- Job: the plug-in end of a drone's removable arm.
- Datum: the socket's flat end face; the arm lies outward.
- Socket: 35 mm bore, free to a depth of 41 mm, end face 44 mm across. A key slot 3.1 mm wide runs 9.5 mm in from the face, on top in three arms and underneath in the other three.
- Arm tube: 40 mm outside, 38 inside. It has a level 3.05 mm cross hole 15 mm from its inner end.
- A ring nut with a 40.3 mm lip bore slides on the tube and must draw this piece against the socket. Its thread, 42.9 mm across inside, must pass over this piece, and the lip's face comes 3 mm outward of the datum.
- A connector holder 30.2 mm across sits inside and needs 0.4 mm of float all round. The key's inner end keeps it, in a hole 7 mm inward of the datum.
- Load: 70 N across the arm, 415 mm outward. Outdoors, plugged by hand.
- 600 a year.

The joint sees 70 N × 415 mm = 29 N m of bending. I give that to a long nose: 34.94 mm across and 40 mm long, it slides into the socket with 0.06 mm of play. Its bore is 31 mm, for the floating holder. The section modulus is about 1,590 mm³, so the stress is 18 MPa, low for 6061-T6 even beside the key's hole.

A collar 42.6 mm across and 3 mm thick seats on the socket's face and gives the nut's lip something to pull on. Behind it a 37.9 mm land, 30 mm long, is bonded into the tube. All of this is round, so it is turned from thick tube in two chuckings.

Two holes are reamed 0.02 mm under size for 3 mm pins. The key's hole lies 7 mm inside the face. The dowel's hole crosses the land at right angles to it, level with the arm. The piece can therefore be turned over, and one spigot serves both kinds of arm.

The model, in FreeCAD:

```python
"""Arm spigot. z = 0 is the socket's end face; z runs outward along the arm, and x points to the key."""

import FreeCAD as App
import Part
from FreeCAD import Vector

X = Vector(1, 0, 0)
Y = Vector(0, 1, 0)
Z = Vector(0, 0, 1)
PIN_GRIP = 0.02  # dowel holes are reamed this much under size
TUBE_D, TUBE_WALL = 40, 1
TUBE_BORE = TUBE_D - 2 * TUBE_WALL
LAND_D, LAND_L = TUBE_BORE - 0.1, 30  # the end that is bonded into the arm tube
SOCKET_BORE = 35
NOSE_L, COLLAR_D, COLLAR_T, SPIGOT_BORE = 40, 42.6, 3, 31
KEY_D = 3
KEY_BACK = 7
CLOCK_D = 3
SPIGOT_OUTSIDE = [(SOCKET_BORE - 0.06, -NOSE_L, 0.8), (SOCKET_BORE - 0.06, 0), (COLLAR_D, 0, 0.2), (COLLAR_D, COLLAR_T, 0.2),
                  (LAND_D, COLLAR_T), (LAND_D, COLLAR_T + LAND_L, 0.5)]
SPIGOT_INSIDE = [(SPIGOT_BORE, -NOSE_L, 0.5), (SPIGOT_BORE, COLLAR_T), (SOCKET_BORE, COLLAR_T + 2), (SOCKET_BORE, COLLAR_T + LAND_L, 0.5)]


def chamfered(outline):
    """A closed outline of (diameter, z, chamfer) corners as points on the XZ plane."""
    points, out = [Vector(c[0] / 2, 0, c[1]) for c in outline], []
    for k, (corner, p) in enumerate(zip(outline, points)):
        neighbours = (points[k - 1], points[(k + 1) % len(points)])
        out += [p + (n - p).normalize() * corner[2] for n in neighbours] if len(corner) > 2 else [p]
    return out


def half_section(outside, inside):
    """The face of a round piece, to revolve about z."""
    points = chamfered(outside + inside[::-1])
    return Part.Face(Part.makePolygon(points + points[:1]))


def make_arm_spigot():
    body = half_section(SPIGOT_OUTSIDE, SPIGOT_INSIDE).revolve(Vector(0, 0, 0), Z, 360)
    key_hole = Part.makeCylinder((KEY_D - PIN_GRIP) / 2, SOCKET_BORE, Vector(0, 0, -KEY_BACK), X)
    clock_hole = Part.makeCylinder((CLOCK_D - PIN_GRIP) / 2, 2 * TUBE_D, Vector(0, -TUBE_D, COLLAR_T + LAND_L / 2), Y)
    return body.cut(key_hole).cut(clock_hole).removeSplitter()


result = make_arm_spigot()
Part.show(result)
```
